Two thin tubes brace the tail boom of a small helicopter against the landing gear's cross member. This part ends each tube at the front and takes the screw there. Datum: the screw's axis, at the middle of the joint's width.

- Screw: M3, in a steel sleeve 5 mm outside and 10 mm long, which stands between the airframe's side and the screw's head.
- Tube: aluminium, 8 mm outside and 6 mm inside. It begins 14 mm from the datum and leans 1.7° toward the airframe from square to the screw.
- Below: the landing bow's flat top, 5 mm under the screw's axis along the joint's whole width.
- The same part must fit the left and the right side.
- Load: about 50 N of pull or push, with engine vibration.
- Outdoors, near petrol.
- 20 a year.

The awkward point is the 1.7° lean: a plain eye would bend the tube each time the screw is tightened. Printed in PA12 powder, the eye can have its plug at just that angle, with no jig and no second set-up. Turned over, the same piece fits the other side.

The eye is 9.8 mm across and 10 mm wide, with a 5.2 mm hole for the steel sleeve. The sleeve is as long as the eye is wide and takes the screw's clamping force, which nylon would creep away from. A print can come out 0.2 mm too wide, so rub the eye's sides down until they stand no prouder than the sleeve's ends. Then bond the sleeve in: the screw's 5.5 mm head overlaps the 5.2 mm hole by only 0.15 mm all round, too little to keep the eye on. Around the sleeve 2.3 mm of wall remain.

Beneath, the eye clears the landing bow by 5 - 4.9 = 0.1 mm, which the scatter of printing can use up. Where it touches, file the eye's underside, by 0.3 mm at most; 2 mm of wall is still ample there.

A cone widens from the eye to the tube's 8 mm, so the tube's end has a full shoulder to push on. The plug beyond is 5.8 mm across and 16 mm long, and is bonded in. At 50 N the bond sees 50 / 291 = 0.17 MPa. The plug is the thinnest section and sees 50 / 26 = 1.9 MPa, low for nylon even with vibration.

The part in CadQuery (millimetres):

```python
"""Front strut eye."""

import math
import cadquery as cq

BOW_X = (-75, 156)
UPPER_Y = 16
LOWER_Y = 31
LOWER_T = 3
FRAME_BOTTOM = 100
LOWER_OUT = LOWER_Y + LOWER_T
MEMBER = 10
BOOM_Z = 291
CLAMP_BOLT = 15
STABILISER_X = -856
STRUT_D, STRUT_BORE, EYE_T, EYE_NECK, EYE_PLUG, EYE_SLEEVE_D = 8, 6, 10, 14, 16, 5


def polar(r, degrees):
    return r * math.cos(math.radians(degrees)), r * math.sin(math.radians(degrees))


def star(hub, x, r):
    """A lever's outline: a round hub, and an arm that tapers to its tip (x, radius)."""
    spread = math.degrees(math.acos((hub - r) / x))
    hub_x, hub_y = polar(hub, spread)
    tip_x, tip_y = polar(r, spread)
    return (
        cq.Workplane("XY")
        .moveTo(hub_x, -hub_y)
        .lineTo(x + tip_x, -tip_y)
        .threePointArc((x + r, 0), (x + tip_x, tip_y))
        .lineTo(hub_x, hub_y)
        .threePointArc((-hub, 0), (hub_x, -hub_y))
        .close()
    )


BOW_MEMBERS = [(x, FRAME_BOTTOM + MEMBER / 2) for x in BOW_X]
STRUT_FRONT = cq.Vector(BOW_X[0], LOWER_OUT + EYE_T / 2, BOW_MEMBERS[0][1])
STRUT_REAR = cq.Vector(STABILISER_X, CLAMP_BOLT, BOOM_Z - UPPER_Y - EYE_T / 2)
STRUT_WAY = (STRUT_REAR - STRUT_FRONT).normalized()
rise = -STRUT_WAY.y

way = cq.Vector(math.sqrt(1 - rise**2), 0, rise)
plug_r = (STRUT_BORE - 0.2) / 2

# neck and plug, turned about the strut's axis
stem = (
    cq.Workplane(cq.Plane(origin=(0, 0, 0), xDir=way, normal=(0, -1, 0)))
    .polyline([
        (7, 0),
        (7, 2.4),
        (EYE_NECK, STRUT_D / 2),
        (EYE_NECK, plug_r),
        (EYE_NECK + EYE_PLUG, plug_r),
        (EYE_NECK + EYE_PLUG, 0),
    ])
    .close()
    .revolve(360, (0, 0, 0), (1, 0, 0))
)

# a metal sleeve takes the screw's force
sleeve_bore = cq.Workplane("XY").circle((EYE_SLEEVE_D + 0.2) / 2).extrude(EYE_T / 2, both=True)

result = star(4.9, 8, 2.5).extrude(EYE_T / 2, both=True).union(stem).cut(sleeve_bore)
```
